At the tip of each tail fin on an underwater vehicle, a removable fitting holds the outer pivot of the steering flap; twenty are needed a year. Taking the hinge line as x = 0 and distances outward from the hull axis, the 12 mm fin is thinned to a 6 mm tongue from x = 6.3 to 58.2 forward, ending at 147 and rising to 150 in a 3 mm radius at its front end, with 3.4 mm cross holes at x = 15 and 46, both 142 out, and its full thickness begins again ahead of 58.2 and below 135.8, with a 14.2 mm radius in the lower front corner. The pivot is a flanged bush of 5.5 mm outside diameter whose flange seats at 136, the flap's shaft ends in it at 141 and comes up to 2.3 mm further out where the fin stands low and shrinks at depth, the flap swings ±25° with its cut-out edge 8 mm behind the hinge, about 5 N of side load reaches the bush, and nothing may stand more than 175 mm from the axis in sea water at 405 bar.

A small forked shape with a bearing seat, twenty times a year, suits printing in PA12, which doesn't corrode. Two cheeks of 4.15 mm straddle the tongue in a 6.1 mm slot, joined by a 3.8 mm roof that ends at 154.

The aft end is a half round of radius 7.2 about the hinge. The flap's edge at 8 mm therefore keeps 0.8 mm of clearance at every angle. The same radius leaves 4.45 mm of wall outside the bush. Its seat is reamed to 5.5 after printing, since a printed hole is too rough for a press fit, and runs 9 mm deep so that the shaft's end has room. The program draws the seat at 5.0, as it is printed, which leaves the reamer 0.25 mm a side; printed at the finished 5.5, it would leave the reamer nothing to cut.

Two M3 screws pass through fitting and tongue. One cheek has countersinks and the other hexagon pockets that keep the nuts from turning, so one key takes the fitting off. The outer edges are rounded by 3 mm.

CAD program (FreeCAD, mm):

```python
"""Tip fitting."""

import math

import FreeCAD as App
import Part
from FreeCAD import Vector

UP = Vector(0, 0, 1)
PORT = Vector(0, 1, 0)
CLEARANCE = {3: 3.4, 4: 4.5, 5: 5.5, 6: 6.6, 8: 9}
SUNK_HEAD = 2.24  # ISO 10642 head, in screw diameters
SUNK_DEEP = 0.3  # countersunk heads lie this far under the face


def drilled(at, along, d, depth, sink=0, lead=1.5):
    """What drill and countersink take away; depths are to the end of the full diameter."""
    r = d / 2
    start = sink / 2 - r if sink else -lead
    cutter = Part.makeCylinder(r, depth - start, at + along * start, along)
    cutters = [Part.makeCone(r, 0, 0.3 * d, at + along * depth, along)]
    if sink:
        cutters.append(Part.makeCone(sink / 2 + lead, r, start + lead, at - along * lead, along))
    return cutter.fuse(cutters)


def passing(at, along, size, depth, sunk=False):
    sink = round(SUNK_HEAD * size + 2 * SUNK_DEEP, 2) if sunk else 0
    return drilled(at, along, CLEARANCE[size], depth, sink)


FIN_AFT = 6.3
FITTING_FORE, FITTING_LOW, FITTING_HIGH, FITTING_T, FITTING_CORNER = 58, 136, 154, 14.4, 14
TONGUE_T, TONGUE_TOP, FITTING_SCREWS = 6, 147, [(15, 142), (46, 142)]
BUSH_D, REAM_STOCK = 5.5, 0.5  # the bush's seat is printed this much under size, then reamed to 5.5


def fitting_side(aft, y):
    low, fore, r = FITTING_LOW, FITTING_FORE, FITTING_CORNER
    a, b = Vector(fore - r, y, low), Vector(fore, y, low + r)
    middle = Vector(fore - r + r * math.sqrt(0.5), y, low + r - r * math.sqrt(0.5))
    top_fore, top_aft, low_aft = Vector(fore, y, FITTING_HIGH), Vector(aft, y, FITTING_HIGH), Vector(aft, y, low)
    return Part.Face(Part.Wire([
        Part.LineSegment(low_aft, a).toShape(),
        Part.Arc(a, middle, b).toShape(),
        Part.LineSegment(b, top_fore).toShape(),
        Part.LineSegment(top_fore, top_aft).toShape(),
        Part.LineSegment(top_aft, low_aft).toShape(),
    ]))


FITTING_HOLES = [passing(Vector(x, -FITTING_T / 2, z), PORT, 3, FITTING_T, sunk=True) for x, z in FITTING_SCREWS]
FITTING_NUT, FITTING_NUT_Y = (5.5, 2.4), 4.6  # captive nuts in the far cheek
FITTING_SEAT = [drilled(Vector(0, 0, FITTING_LOW), UP, BUSH_D - REAM_STOCK, 9)]


def make_tip_fitting():
    r, end = FITTING_T / 2, FITTING_FORE + 1
    a, b = Vector(0, -r, FITTING_LOW), Vector(end, -r, FITTING_LOW)
    c, d = Vector(end, r, FITTING_LOW), Vector(0, r, FITTING_LOW)
    section = Part.Face(Part.Wire([
        Part.LineSegment(a, b).toShape(),
        Part.LineSegment(b, c).toShape(),
        Part.LineSegment(c, d).toShape(),
        Part.Arc(d, Vector(-r, 0, FITTING_LOW), a).toShape(),
    ]))
    fitting = section.extrude(UP * (FITTING_HIGH - FITTING_LOW))
    rim = [e for e in fitting.Edges
           if e.CenterOfMass.z > FITTING_HIGH - 0.01 and e.CenterOfMass.x < end - 0.01]
    fitting = fitting.makeFillet(3, rim)
    fitting = fitting.common(fitting_side(-FITTING_T, -FITTING_T).extrude(PORT * (2 * FITTING_T)))

    slot_t = TONGUE_T + 0.1
    slot = Part.makeBox(FITTING_FORE, slot_t, 20,
                        Vector(FIN_AFT - 0.2, -slot_t / 2, TONGUE_TOP + 3.2 - 20))
    fitting = fitting.cut(slot)

    nut_r = (FITTING_NUT[0] / 2 + 0.1) / math.cos(math.radians(30))
    for x, z in FITTING_SCREWS:
        corners = [Vector(x + nut_r * math.cos(math.radians(60 * i)), FITTING_NUT_Y,
                          z + nut_r * math.sin(math.radians(60 * i))) for i in range(6)]
        nut = Part.Face(Part.makePolygon(corners + corners[:1])).extrude(PORT * FITTING_T)
        fitting = fitting.cut(nut)

    for hole in FITTING_HOLES + FITTING_SEAT:
        fitting = fitting.cut(hole)
    return fitting.removeSplitter()


result = make_tip_fitting()
Part.show(result)
```
